The left handle of a steam pot's lid also covers a safety valve, and must keep its steam off the hand and limit its opening. From the lid's axis and the top face of a steel bracket, two M5 screws come up from below 172 mm out, 9 mm either side of the middle; the bracket is 60 mm wide, 19.5 mm deep and ends 189 mm out, and the lid is 296 mm across, with its top 27 mm up at the axis and 20 mm up at 125 mm out. The lid's skirt hangs to 18 mm below the bracket's top, but from 43 mm either side of the middle it is folded in to a lug, whose underside lies 12.5 mm below that top. The valve stands 108 mm out with a body 22 mm across; its 8 mm head rests with its top 32.2 mm up, blows sideways, and must be stopped after rising 2.5 mm with up to 21 N. The hand pulls up to 90 N at 195 mm, a lower handle lies 23.5 mm below the bracket's top, the lid reaches 140 °C, and 2,000 are wanted each year.

Steam and fingers share one hollow, so I divide it. A wall 1.6 mm thick stands across the handle 129 mm out, between valve and grip, and follows the lid with a 0.8 mm gap. The nose is left open, so the steam leaves toward the lid's middle.

The bracket is welded to the lid and heats up with it, and the hollow runs on only about 18 mm past its end, so under a plain shell hooked fingers would touch bare hot steel. A wall 1.6 mm thick at its lower edge therefore stands round the bracket's end and both sides, at least 2 mm clear of it and of the lid's edge, from the roof down to 21.5 mm below the bracket's top along its whole length. It leaves the fingers 14 mm at the end and 9 mm at the sides. The shell's own edge lies that low only beyond 172 mm out; nearer the lid it steps up to 19.3 mm, which alone would leave the steel 0.2 mm proud, so the wall doesn't follow that step. The steel sits only 2 mm up inside the wall, so check with a cold grip that no finger reaches it.

A 4 mm peg hangs from the roof above the valve, with its end 34.7 mm up, exactly 2.5 mm over the resting head. At 21 N it carries under 2 MPa.

The handle is moulded in glass-filled PBT for the heat, as a shell 92 mm wide with 3 mm walls. Two bosses with 8 mm long M5 inserts rest on the bracket, and two lengthwise ribs stand on it beside them. The shell stays 2 mm off the lid's top and ends at least 2 mm above the lower handle. Its sides reach a little under the lid's edge, which costs a slide on each side of the mould.

CAD program (FreeCAD, mm):

```python
"""Upper handle. The origin is on the lid's axis, 12.5 mm below the bracket's top face."""

import FreeCAD as App
import Part
from FreeCAD import Vector
from math import radians, sqrt, tan

WALL, DRAFT = 3, 0.6  # mouldings
TAPER = tan(radians(DRAFT))
LID_R = 148
LID_TOP = 39.5
LID_FLAT = 22
CROWN_R = 800
SHOULDER_R = 26
LID_TURN = 30
CROWN_Z = LID_TOP - CROWN_R
SHOULDER = Vector(LID_R - SHOULDER_R, 0, CROWN_Z + sqrt((CROWN_R - SHOULDER_R) ** 2 - (LID_R - SHOULDER_R - LID_FLAT) ** 2))
SEAL_T = 1.5
SAFETY_X = 108
SAFETY_Z = 36.2
POPPET_TOP = 7
POPPET_LIFT = 2.5
HANDLE_HALF = 46
HANDLE_X = 205.5
NOSE_X = 97
HOOD_Z = -9
HOOD = [(85, 55.2), (105, 54.5), (128, 53), (147, 48.5), (160, 41), (173, 34), (190, 30.5), (205, 30.5), (222, 27.5)]  # radius, height
LID_GAP = 2
HOOK_R = 143
HOOK_Z = -1.5
INSERT_D = 6
INSERT_L = 8
BOSS_D = 11.5
RIB_Y = 19.5
BAFFLE_X = 129
BAFFLE_GAP = 0.8
GUARD_T = 1.6
GUARD_GAP = 2.3  # at the guard's lower edge; its draft leaves 2 at the bracket's top
LID_BRACKET = dict(half=30, web=12.5, end=189, screws=[(172, -9), (172, 9)])

O = Vector(0, 0, 0)
X = Vector(1, 0, 0)
Y = Vector(0, 1, 0)
Z = Vector(0, 0, 1)


def revolved(profile):
    """A solid of revolution about Z from (diameter, z) pairs."""
    start, end = Vector(0, 0, profile[0][1]), Vector(0, 0, profile[-1][1])
    points = [start] + [Vector(d / 2, 0, z) for d, z in profile] + [end, start]
    return Part.Face(Part.makePolygon(points)).revolve(O, Z, 360)


def rod(d, z0, z1, slope=0.0):
    """A cylinder, or a cone of diameter d at z0 whose radius grows by slope on the way to z1."""
    return revolved([(d, z0), (d + 2 * slope * abs(z1 - z0), z1)])


def across(points, y0, y1):
    """A side view (x, z), drawn out from y0 to y1."""
    outline = [Vector(x, y0, z) for x, z in points]
    return Part.Face(Part.makePolygon(outline + outline[:1])).extrude(Vector(0, y1 - y0, 0))


def dome(inset, bottom):
    """The lid's crown, shoulder and skirt as a solid, inset from the outside."""
    r, top = LID_R - inset, LID_TOP - inset
    centre = Vector(LID_FLAT, 0, CROWN_Z)
    out = (SHOULDER - centre).normalize()
    knuckle = SHOULDER + out * (SHOULDER_R - inset)
    skirt_end, flat_end = Vector(r, 0, SHOULDER.z), Vector(LID_FLAT, 0, top)
    lines = Part.makePolygon([flat_end, Vector(0, 0, top), Vector(0, 0, bottom), Vector(r, 0, bottom), skirt_end])
    shoulder = Part.Arc(skirt_end, SHOULDER + (X + out).normalize() * (SHOULDER_R - inset), knuckle)
    crown = Part.Arc(knuckle, centre + (Z + out).normalize() * (CROWN_R - inset), flat_end)
    profile = Part.Wire(lines.Edges + [shoulder.toShape(), crown.toShape()])
    return Part.Face(profile).revolve(O, Z, 360).rotated(O, Z, 2 * LID_TURN)


def handle_plan(start, end, bulge, inset, z0, z1, full):
    """A handle seen from above, drafted from its full size at the height full."""
    sections = []
    for z in (z0, z1):
        less = inset + (z - full) * TAPER
        half, tip = HANDLE_HALF - less, end - less
        r = 6.5 - less  # rounded corners
        end_r = (half ** 2 + bulge ** 2) / (2 * bulge)
        centre = Vector(tip + bulge - end_r, 0, z)
        corner = Vector(centre.x + sqrt((end_r - r) ** 2 - (half - r) ** 2), half - r, z)
        out = (corner - centre).normalize()
        a, b, c = corner + Y * r, corner + (Y + out).normalize() * r, corner + out * r
        a2, b2, c2 = [Vector(q.x, -q.y, z) for q in (a, b, c)]
        lines = Part.makePolygon([a, Vector(start + less, half, z), Vector(start + less, -half, z), a2])
        arcs = [Part.Arc(a2, b2, c2), Part.Arc(c2, Vector(tip + bulge, 0, z), c), Part.Arc(c, b, a)]
        sections.append(Part.Wire(lines.Edges + [arc.toShape() for arc in arcs]))
    return Part.makeLoft(sections, True, True)


def hood(inset):
    """The upper handle as a solid, inset from its outside; inset, it is open below and at the nose."""
    line = Part.BSplineCurve()
    line.interpolate([Vector(x, 0, z) for x, z in HOOD])
    edge = line.toShape()
    points = []
    for i in range(13):
        u = line.parameterAtDistance(line.length() * i / 12, line.FirstParameter)
        t = edge.tangentAt(u)
        points.append(edge.valueAt(u) + Vector(t.z, 0, -t.x) * inset)
    crest = Part.BSplineCurve()
    crest.interpolate(points)
    first, last = points[0], points[-1]
    lines = Part.makePolygon([last, Vector(last.x, 0, -30), Vector(first.x, 0, -30), first])
    top = Part.Face(Part.Wire([crest.toShape()] + lines.Edges)).revolve(O, Z, 80).rotated(O, Z, -40)

    body = handle_plan(NOSE_X - 3 * inset, HANDLE_X, 9, inset, HOOD_Z - inset, 60, HOOD_Z).common(top)
    crown = max(body.Faces, key=lambda f: f.CenterOfMass.z)
    body = body.makeFillet(4.5 - inset, [e for e in crown.Edges if e.CenterOfMass.x > NOSE_X + 2])

    scoop = revolved([(16 + inset, 15 - inset), (20 + 2 * inset, 17 - inset / 2), (21 + 2 * inset, 40)])
    for y in (HANDLE_HALF + 6, -HANDLE_HALF - 6):  # thumb scoops
        body = body.cut(scoop.translated(Vector(193, y, 0)))
    notch = rod(15 + 2 * inset, -15, 40, 2 * TAPER)  # notch in the end
    return body.cut(notch.translated(Vector(HANDLE_X + 12, 0, 0)))


def lid_room():
    """What an upper handle leaves free for the lid."""
    edge = 2 * (LID_R + LID_GAP)
    skirt = revolved([(2 * HOOK_R + 0.4, -15), (2 * HOOK_R, HOOK_Z), (edge - 4, HOOK_Z), (edge, HOOK_Z + 3), (edge, SHOULDER.z - 1)])
    skirt = skirt.rotated(O, Z, 2 * LID_TURN)
    nose = across([(80, 20), (102.5, 20), (102, 45), (80, 45)], -60, 60)
    return dome(-LID_GAP, SHOULDER.z - 1).fuse(skirt).removeSplitter().fuse(nose).removeSplitter()


def boss(face, roof):
    """A boss for an M5 heat-set insert, hanging from the roof down to face."""
    body = rod(BOSS_D, face, roof + 3 * WALL, TAPER)
    body = body.cut(rod(INSERT_D, face, face + INSERT_L))
    return body.cut(rod(INSERT_D - 0.2, face + INSERT_L, roof, -2 * TAPER))


def rib(x0, x1, y, thick, z0, z1):
    """An upright rib that grows thicker by the draft from z0 to z1."""
    sections = []
    for z in (z0, z1):
        more = (z - z0) * TAPER
        xa, xb = x0 - more, x1 + more
        ya, yb = y - thick / 2 - more, y + thick / 2 + more
        sections.append(Part.makePolygon([Vector(xa, ya, z), Vector(xb, ya, z), Vector(xb, yb, z), Vector(xa, yb, z), Vector(xa, ya, z)]))
    return Part.makeLoft(sections, True, True)


def upper_handle():
    web = LID_BRACKET["web"]
    middle = hood(WALL / 2)
    baffle = rib(BAFFLE_X - 0.8, BAFFLE_X + 0.8, 0, 2 * HANDLE_HALF, 25, 60)
    baffle = baffle.cut(dome(-BAFFLE_GAP, 0)).common(middle)

    # ribs and bosses
    inside = [rib(BAFFLE_X + 0.5, 220, y, 1.6, web, 60) for y in (-RIB_Y, RIB_Y)]
    inside += [boss(web, 31).translated(Vector(x, y, 0)) for x, y in LID_BRACKET["screws"]]
    stop = rod(4, SAFETY_Z + SEAL_T + POPPET_TOP + POPPET_LIFT, 60, TAPER)  # the poppet's stop
    inside.append(stop.translated(Vector(SAFETY_X, 0, 0)))
    inside = [s.common(middle) for s in inside]

    body = hood(0).cut(hood(WALL))
    body = body.multiFuse(inside).removeSplitter()
    body = body.cut(lid_room())
    return body.fuse(baffle).removeSplitter()


def bracket_guard():
    """A wall round the bracket's end and sides, to keep fingers off hot steel. It stays outside the lid's skirt, which hangs down here."""
    half, end = LID_BRACKET["half"] + GUARD_GAP, LID_BRACKET["end"] + GUARD_GAP
    less = (60 - HOOD_Z) * TAPER
    room = rib(100, end - less, 0, 2 * (half - less), -60, 1 - HOOD_Z).rotated(O, X, 180)  # turned over, it narrows upward
    guard = rib(BAFFLE_X + 0.5, end + GUARD_T, 0, 2 * (half + GUARD_T), HOOD_Z, 60)
    return guard.common(hood(WALL / 2)).cut(room).cut(dome(-LID_GAP, HOOD_Z - 5))


LEFT_STEP = [(125, HOOD_Z - 5), (172.5, HOOD_Z - 5), (172.3, HOOD_Z + 2.2), (125, HOOD_Z + 2.2)]

# the guard comes after the step, and keeps its full depth there
result = upper_handle().cut(across(LEFT_STEP, -60, 60)).fuse(bracket_guard()).removeSplitter()
Part.show(result)
```
